Design the support under the rear end of a launcher's rail. Datum: the rail's centreline, its underside and its rear end. Left and right are as seen from the front.

- Rail: 24 mm wide and 8 mm thick, with 4.2 mm holes 8 mm either side of centre, at 4 and 12 mm from the rear end. M4 x 14 screws come from above.
- Beam below: 24 mm wide; its top is 27.5 mm down and its centreline 4.5 mm left of the rail's. It ends 4 mm ahead of the datum. M4 x 14 screws come up through its 8 mm thickness, 8 mm ahead of the datum and 8 mm either side of its own centre.
- Tail bracket: 2 mm sheet, flat on the rear-end plane. M4 x 8 screws at 0.8 mm right, 6.5 and 14.5 mm down.

The bracket brings 61 N, push or pull, at 35 degrees to the rail. The carriage's rollers, 11 mm across and 16 mm either side, reach 1.25 mm below the rail's underside with their lower flanges. They normally stay 39 mm ahead of the datum; past that this part must stop them. 2,000 a year.

Three neighbours bolt on from three sides, all with screws that end inside. A solid block takes them with blind threads and no nuts. At 2,000 a year it is cheapest sawn from 6061-T6 bar, then drilled and tapped.

Height is the 27.5 mm between rail and beam. The 16 mm depth covers two rows of rail holes. One rail screw uses the front row and the other the rear, so they also hold the rail 8 mm apart lengthwise. The width is 30 mm, set 2.5 mm to the left. This covers the offset beam, leaves metal outside the right rail screw, and puts the front face in the way of the left rear roller.

Every screw enters 6 mm. Threads are 7.5 mm deep in holes of 8.6 mm, so no screw bottoms.

The model, in CadQuery:

```python
"""Riser block. Stands on the spine beam, with the rail on its top at z = 0 and the tail bracket on its back at y = 0.
The front is toward -y. x = 0 is the block's middle, 2.5 mm left of the rail's centreline."""

import cadquery as cq

GRID = 8
M4 = 4
M4_CORE = 3.3
NUT_H = 3.2
RAIL_T = 8
RAIL_ROWS = 16
SPINE_ROWS = 9
CHANNEL_T = 1.5
CHANNEL_DROP = 6  # in the channel at the beam's front end, from the web's outside to the holes in the flanges
ANGLE_FIRST = 11
RISER_W, RISER_T, RISER_X, RISER_THREAD, RISER_DRILLED = 30, 16, -2.5, 7.5, 8.6
NUT_BLOCK_RIGHT = 15
CRADLE_X = -4.5
SPINE_A = CHANNEL_DROP - CHANNEL_T
RAIL_N, YOKE_A = 39.5, 52.5
RAIL_END_A = YOKE_A + GRID / 2 - RAIL_ROWS * GRID
RISER_FOOT = GRID + RAIL_T / 2
RISER_TOP_SCREWS = [(x, RAIL_END_A + k * GRID) for x, k in ((-GRID, 1.5), (GRID, 0.5))]
RISER_FOOT_SCREWS = [(CRADLE_X + x, SPINE_A - (SPINE_ROWS - 0.5) * GRID) for x in (-GRID, GRID)]
TAIL_X, TAIL_N = NUT_BLOCK_RIGHT - NUT_H, 25
TAIL_SCREWS = [(TAIL_X - ANGLE_FIRST, TAIL_N + k * GRID) for k in (0, 1)]

RISER_H = RAIL_N - RISER_FOOT
M4_THREAD = (M4_CORE, M4, RISER_THREAD, RISER_DRILLED)

result = (
    cq.Workplane("XY")
    .box(RISER_W, RISER_T, RISER_H, centered=(True, False, False))
    .translate((0, -RISER_T, -RISER_H))
    # rail screws, from the top
    .copyWorkplane(cq.Workplane("XY"))
    .pushPoints([(x - RISER_X, RAIL_END_A - a) for x, a in RISER_TOP_SCREWS])
    .cboreHole(*M4_THREAD)
    # spine screws, from below
    .copyWorkplane(cq.Workplane("YX", origin=(0, 0, -RISER_H)))
    .pushPoints([(RAIL_END_A - a, x - RISER_X) for x, a in RISER_FOOT_SCREWS])
    .cboreHole(*M4_THREAD)
    # tail bracket screws, from the back
    .copyWorkplane(cq.Workplane("ZX"))
    .pushPoints([(n - RAIL_N, x - RISER_X) for x, n in TAIL_SCREWS])
    .cboreHole(*M4_THREAD)
)
```
